Four range cameras look out of a robot's chassis wall, and each needs a holder that also trims its hole. Datum: the hole's axis, level, where it meets the wall's outer face.

The wall is 2.7 mm thick plastic and leans 1.5 degrees from upright. The hole is 24 mm. The camera is a round body of 20 mm, from 0.6 to 8.5 mm behind the datum. Its lens crowns 1.3 mm in front, and an 8 mm cable stub leaves at the back. The camera must look level, and nothing may stand in front of its wide lens. It goes in from outside. The only loads are rain, road dirt and a knock from a shoe. We need 240 a year.

The wall leans but the camera must not, so the flange's back is tilted 1.5 degrees to the sleeve. That tilt is awkward to turn and free in a print, so I have it sintered in PA12.

The sleeve is 23.6 mm outside, which leaves 0.2 all round in the hole for adhesive, and 20.2 inside for the 20 mm camera. Its wall is then 1.7 mm. At 8.5 mm depth a shoulder with a 14 mm hole stops the camera and lets the cable stub through, so the depth sets itself. Nothing in the print keeps the camera from coming out again, so it is glued in: adhesive all round in the 0.1 mm gap holds it, and keeps rain from running past it to the 14 mm hole.

The flange is 30 mm across and covers the hole's edge by 3 mm. It is only 1.2 thick, so the lens crown stands about level with it, and the bore opens to 22 mm at the front to keep the view free. A 0.5 mm chamfer takes the sharp edge off the rim.

The model, in FreeCAD:

```python
"""Sensor bezel."""

import FreeCAD as App
import Part
from FreeCAD import Vector

TUB_DRAFT = 1.5
SENSOR_D = 30
SENSOR_HOLE = 24


def turned(profile):
    """Revolves (diameter, z) corners about Z."""
    points = [Vector(d / 2, 0, z) for d, z in profile]
    face = Part.Face(Part.makePolygon(points + points[:1]))
    return face.revolve(Vector(0, 0, 0), Vector(0, 0, 1), 360)


WALL_LEAN = App.Placement(Vector(0, 0, 0), App.Rotation(Vector(1, 0, 0), TUB_DRAFT))  # the chassis wall's outer face, seen from a level hole in it: z looks out, y up


def make_sensor_bezel():
    flange = Part.makeCylinder(SENSOR_D / 2, 1.2)
    rim = [e for e in flange.Edges if e.CenterOfMass.z > 1.1]
    flange = flange.makeChamfer(0.5, rim)
    flange = flange.transformed(WALL_LEAN.toMatrix())
    body = turned([(0, 0.5), (SENSOR_HOLE - 0.4, 0.5), (SENSOR_HOLE - 0.4, -9.5), (SENSOR_HOLE - 1.4, -10), (0, -10)])
    bore = turned([(0, 2), (22, 2), (22, 0), (20.2, -0.5), (20.2, -8.5), (14, -8.5), (14, -10), (0, -10)])
    return flange.fuse(body).cut(bore).removeSplitter()


result = make_sensor_bezel()
Part.show(result)
```
